A toothed belt drives each linear axis of a small robot, and at its far end it turns round an idler. Design the fixed pin that carries this idler. Heights are from the face on which the axis is built.
- The pin is held in a steel slide 8 mm thick, between heights -16 and -8, with a 7.00 mm reamed hole.
- From -8 to 0 it passes freely through a slot 8 mm wide.
- The idler's hub has a 5 mm bore and 7 mm outside diameter, and stands between heights 1 and 13. It must not clamp or wander.
- Belt centre at height 7. Both runs together pull with 210 N, always the same way.
- A removable rubber buffer reaches over the idler, its underside at height 16.
- The idler comes off for a belt change without the pin leaving its slide.
- 1200 a year.

The belt pulls on a cantilever, so I look at two sections. Where the pin leaves the slide the lever is 15 mm: 210 × 15 = 3150 N mm on 7 mm diameter, or 92 MPa. At the step under the hub the lever is 6 mm on 5 mm diameter, or 104 MPa. The two are well matched, and 42CrMo4 carries them with a large reserve.

It is a turned part, with press seat and bearing seat made in one chucking so that they run true to each other. The shank is 7.03 mm, 0.03 over the reamed hole, with a chamfer to start the press. The step at height 1 carries the hub, and the 4.98 mm seat lets it slide on.

A groove of 4 mm diameter takes a standard clip 0.1 mm above the hub, so the hub is kept but not clamped. With buffer and clip off, the idler lifts off by hand. The groove lies beyond the load and sees no bending. The pin ends at 15.2 mm, under the buffer.

CAD program (CadQuery, mm):

```python
"""Idler pin."""

import cadquery as cq

SEAT_T = 8
IDLER_PIN_D = 7
IDLER_SLIDE_T = 8
IDLER_HUB = (1, 13)


def turned(profile):
    """Revolves (diameter, z) corners about z."""
    return cq.Workplane("XZ").polyline([(d / 2, z) for d, z in profile]).close().revolve(360, (0, 0), (0, 1))


CLIP_H = IDLER_HUB[1] + 0.1

shank, low = IDLER_PIN_D + 0.03, -SEAT_T - IDLER_SLIDE_T
pin = turned([(0, low), (shank - 0.8, low), (shank, low + 0.4), (shank, IDLER_HUB[0]), (4.98, IDLER_HUB[0]), (4.98, CLIP_H), (4, CLIP_H), (4, CLIP_H + 0.75),
              (4.98, CLIP_H + 0.75), (4.98, 14.9), (4.4, 15.2), (0, 15.2)])

result = pin
```
